The saddle takes the push of a feed screw, up to 2 N, and passes it to the guide rod that draws the pickup of a hand-held roughness tester; it must also stop the rod from rolling, and travel 20 mm between two frame walls 28 mm apart. Seen from the axis of the 3.97 mm rod, which has a flat on top 1.6 mm above the axis, the M4 screw runs 9 mm to one side at the same height, in a nut 5 mm long, 7 mm wide and 8 mm high that must float 0.3 mm so that a bent screw cannot steer the rod; a fixed 3 mm dowel runs 11.5 mm to that side and 7 mm up, and a 2 mm pin must stand up to 15 mm above the axis, 4.5 mm to that side, to trip the limit switches. The frame's floor is 4.5 mm below the axis, the switches 10.5 mm above it and the cell's holder 14.5 mm to the screw's side; 1,500 are made a year.

One block has to join rod, nut and dowel, and the accuracy that counts is that the rod's bore and the dowel's slot are parallel. I saw it from flat brass bar and mill both in one set-up. Brass C360 cuts cleanly and slides well on a steel dowel.

The block is 8 mm long, which leaves 28 - 8 = 20 mm of travel. The dowel runs in an open fork 3.03 mm high. With 0.03 mm of play 11.5 mm from the rod, roll is limited to 0.03 / 11.5 = 0.0026 rad, or 0.15°. The saddle's own weight, 0.11 N at 3 mm from the rod, takes that up only under a light push: it gives 0.3 N mm, and at 2 N the screw turns the nut against the saddle with 2 x 1.84 x (0.15 + 0.04) = 0.7 N mm. The saddle can then roll through the whole play, which shifts the stylus, 21 mm below the rod, by 21 x 0.0026 = 0.05 mm sideways. The fork is open sideways, so a sideways error in the spacing of rod and dowel cannot jam it.

The nut's pocket is 5.1 mm long, so it pushes with little backlash. Its roof is 0.3 mm above the nut and keeps it from turning. The screw passes through 4.6 mm holes without touching. An M3 set screw from above bears on the rod's flat.

The part in build123d (millimetres):

```python
"""Saddle. Its fork runs on the guide dowel and keeps the carriage from rolling; the feed nut floats in its pocket and only pushes."""

from build123d import *

SCREW_Y = -9
PLAY = 0.03
SADDLE, SADDLE_Y, SADDLE_Z, NUT, NUT_FLOAT, NUT_POCKET = (8, 19, 14), SCREW_Y / 2, 3, (5, 7, 8), 0.3, 5.1
DOWEL_D = 3
DOWEL_Y = -11.5
DOWEL_Z = 7
FORK_Y, POCKET_Y, POCKET_Z = DOWEL_Y + 0.5, SCREW_Y + NUT[1] / 2 + NUT_FLOAT, NUT[2] / 2 + NUT_FLOAT
ROD_D = 4
TRIP_D = 2
SCREW_D = 4
DOWN = (Align.CENTER, Align.CENTER, Align.MAX)


def facing(way, at):
    """The plane of a face that looks along a way, such as "-X"."""
    axis = Vector([way[1] == name for name in "XYZ"])
    return Plane(axis * at, z_dir=axis if way[0] == "+" else -axis)


def holes(way, points, d, depth):
    """Sinks holes into the face that looks along a way."""
    with Locations([Pos(point) * facing(way, 0).location for point in points]):
        Cylinder(d / 2, depth, align=DOWN, mode=Mode.SUBTRACT)


face, top = SADDLE[0] / 2, SADDLE_Z + SADDLE[2] / 2
with BuildPart() as saddle:
    with Locations((0, SADDLE_Y, SADDLE_Z)):
        Box(*SADDLE)
    with BuildSketch(Plane.YZ):
        SlotCenterPoint((-SADDLE[1], DOWEL_Z), (FORK_Y, DOWEL_Z), DOWEL_D + PLAY)
    extrude(amount=face, both=True, mode=Mode.SUBTRACT)
    with BuildSketch(Plane.XY.offset(POCKET_Z)):
        SlotCenterPoint((0, -SADDLE[1]), (0, POCKET_Y), NUT_POCKET)
    extrude(amount=-SADDLE[2], mode=Mode.SUBTRACT)
    holes("+X", [(face, 0, 0)], ROD_D, SADDLE[0])
    holes("+X", [(face, SCREW_Y, 0)], SCREW_D + 2 * NUT_FLOAT, SADDLE[0])
    holes("+Z", [(0, 0, top)], 3, top)
    holes("+Z", [(0, SADDLE_Y, top)], TRIP_D + PLAY, top)

result = saddle.part
```
